The rear of an underwater plug needs a soft grip that also protects the cable from sharp bends. Lengths run back from its front face.
- Hard core: a stem 8.2 across reaches 9 into the body, with two grooves 1.5 wide and 0.25 deep, centred at 3 and 6.5.
- Cable: 4.8 across, polyurethane jacket, leaving on the centre line.
- In front: a locking ring 17.4 across, turned by hand. It is slid onto the stem before the body is moulded, and then floats between the face and 1.5 off it.
- Users pull the plug by this part, with wet hands or gloves.
- Sea water, sunlight on deck, repeated bending in every direction.
- 10,000 a year.

TPU is tough, flexible and bonds to a polyurethane jacket, so the body is moulded directly over stem and cable. It flows into the two grooves, which then take the pull mechanically. The grade must be a polyether one, black and UV-stabilised: polyester TPU breaks down in water.

The barrel is 17.4 mm across, flush with the locking ring, and 10.5 long, enough for two fingers. A cone brings it down to the strain relief at about 18 mm.

The relief tapers from 9.6 to 7.6 mm, so it grows softer toward the cable, and ends 30 mm from the front. Four slots, 1.3 mm wide, cut it down to a 6 mm core, which leaves 0.6 mm over the jacket. Each slot is bridged by two opposite webs, 2 mm wide, and the webs turn by 90° from slot to slot. So the relief bends in both planes but does not stretch.

The part in CadQuery (millimetres):

```python
"""Plug body: its front face lies at z = 0, and it runs back toward -z."""

import cadquery as cq

LEAD_D = 4.8
CHAMFER = 0.3
PLUG_D, PLUG_BARREL, PLUG_CONE, PLUG_LENGTH, PLUG_EDGE = 17.4, 10.5, 18, 30, 0.6
RELIEF_ROOT_D, RELIEF_END_D, RELIEF_CORE_D = 9.6, 7.6, 6
RELIEF_FIRST_SLOT, RELIEF_SLOT_PITCH, RELIEF_SLOTS, RELIEF_SLOT, RELIEF_WEB = 18.7, 2.9, 4, 1.3, 2
STEM_D = 8.2
STEM_BACK = 9
KEY_GROOVES = (3, 6.5)
KEY_GROOVE = 1.5
KEY_GROOVE_DEPTH = 0.25


def turned(*outline):
    """A body of revolution about z from its (radius, z) corners."""
    return cq.Workplane("XZ").polyline(outline).close().revolve(360, (0, 0, 0), (0, 1, 0))


def plug_stem():
    """The outside of the plug's insert, without its bores."""
    r, keys = STEM_D / 2, []
    for z in sorted(KEY_GROOVES, reverse=True):
        keys += [
            (r, -z - KEY_GROOVE / 2 - 0.1),
            (r - KEY_GROOVE_DEPTH, -z - KEY_GROOVE / 2),
            (r - KEY_GROOVE_DEPTH, -z + KEY_GROOVE / 2),
            (r, -z + KEY_GROOVE / 2 + 0.1),
        ]
    return turned((0, -STEM_BACK), (r - CHAMFER, -STEM_BACK), (r, -STEM_BACK + CHAMFER), *keys, (r, 0), (0, 0))


def plug_body_outside():
    r = PLUG_D / 2
    body = turned((0, 0), (r - PLUG_EDGE, 0), (r, -PLUG_EDGE), (r, -PLUG_BARREL), (RELIEF_ROOT_D / 2, -PLUG_CONE + 0.3),
                  (RELIEF_END_D / 2, -PLUG_LENGTH + 1), (RELIEF_CORE_D / 2, -PLUG_LENGTH), (0, -PLUG_LENGTH))
    for k in range(RELIEF_SLOTS):
        plane = cq.Workplane("XY", origin=(0, 0, -RELIEF_FIRST_SLOT - k * RELIEF_SLOT_PITCH))
        web = plane.box(RELIEF_WEB, PLUG_D + 1, RELIEF_SLOT).rotate((0, 0, 0), (0, 0, 1), 90 * k)
        slot = plane.circle(r).circle(RELIEF_CORE_D / 2).extrude(RELIEF_SLOT / 2, both=True).cut(web)
        body = body.cut(slot)
    return body


lead_bore = (
    cq.Workplane("XY", origin=(0, 0, -PLUG_LENGTH))
    .circle(LEAD_D / 2)
    .extrude(PLUG_LENGTH - STEM_BACK)
)

result = plug_body_outside().cut(plug_stem()).cut(lead_bore)
```
